One end of a tilting cradle is driven; the other runs in a plain support. Design the shaft for that second end.

Datum: the face where the bearing-side disc meets the cradle. Positive is outward, towards the bearing.

- Cradle flange: 60.05 mm bore, from −19 to 0. The shaft must centre the cradle here.
- Disc: 60.00 mm bore, from 0 to 20. The shaft is fixed in it for good.
- Upright's plate: from 51 to 71, with a 55 mm hole.
- Self-aligning bearing: 40 mm bore, from 73 to 122, locked by a grub screw.

A 10 mm motor cable runs along the axis and twists with the tilt, 90° either way. At its outer end it is held by a rubber bush of 21 mm diameter, 20 long. The bearing carries up to 2.1 kN across the shaft. 100 a year.

All its faces are round and share one axis, so the shaft is turned from S355 bar, with a 20 mm bore for the cable. The bore squeezes the 21 mm bush, so the cable turns with the shaft. Its motor rides on the cradle too, so the cable twists only outside the shaft, between the bush and the upright.

From the cradle outward there are four steps. A 59.99 mm spigot, 10 mm long, centres the cradle with 0.03 mm all round. Next comes a 60.08 mm seat, pressed into the disc with 0.08 mm of grip. A 76 mm collar stops against the disc, so the shaft can't be pressed in too far. It ends at 49 mm, 2 mm short of the upright's plate. The last step, 39.97 mm, slides into the bearing and ends at 130 mm, past the bearing's end.

The weakest section is where the thin end leaves the collar. There 2,100 N × 48.5 mm / 5,880 mm³ give 17 MPa, which is low for this steel. The bearing sets the diameter, not the load.

The model, in OpenSCAD:

```openscad
// Idle shaft.

$fn = 96;

FACING = 1;
UPRIGHT_IN = 287;
TRUNNION_X = [138, 217];
DISC_T = 20;
CRADLE_FLANGE_T = DISC_T - FACING;
CYCLO_SPIGOT = 60;
IDLE_D = 40;
IDLE_BORE = 20;
IDLE_L = 130;

// Revolves a closed (radius, z) outline about Z.
module turned(profile) {
    rotate_extrude()
        polygon(profile);
}

// Pressed into its disc up to the collar; the end that stands through centres it in the cradle.
function idle_profile() =
    let (
        spigot = CYCLO_SPIGOT / 2 - 0.005,
        seat = CYCLO_SPIGOT / 2 + 0.04,
        shaft = IDLE_D / 2 - 0.015,
        collar = UPRIGHT_IN - TRUNNION_X[1] - CRADLE_FLANGE_T - 2
    )
    [
        [IDLE_BORE / 2, -10],
        [spigot - 1, -10],
        [spigot, -9],
        [spigot, 0],
        [seat, 1],
        [seat, DISC_T],
        [38, DISC_T],
        [38, collar],
        [shaft, collar],
        [shaft, IDLE_L - 1],
        [shaft - 1, IDLE_L],
        [IDLE_BORE / 2, IDLE_L]
    ];

turned(idle_profile());
```
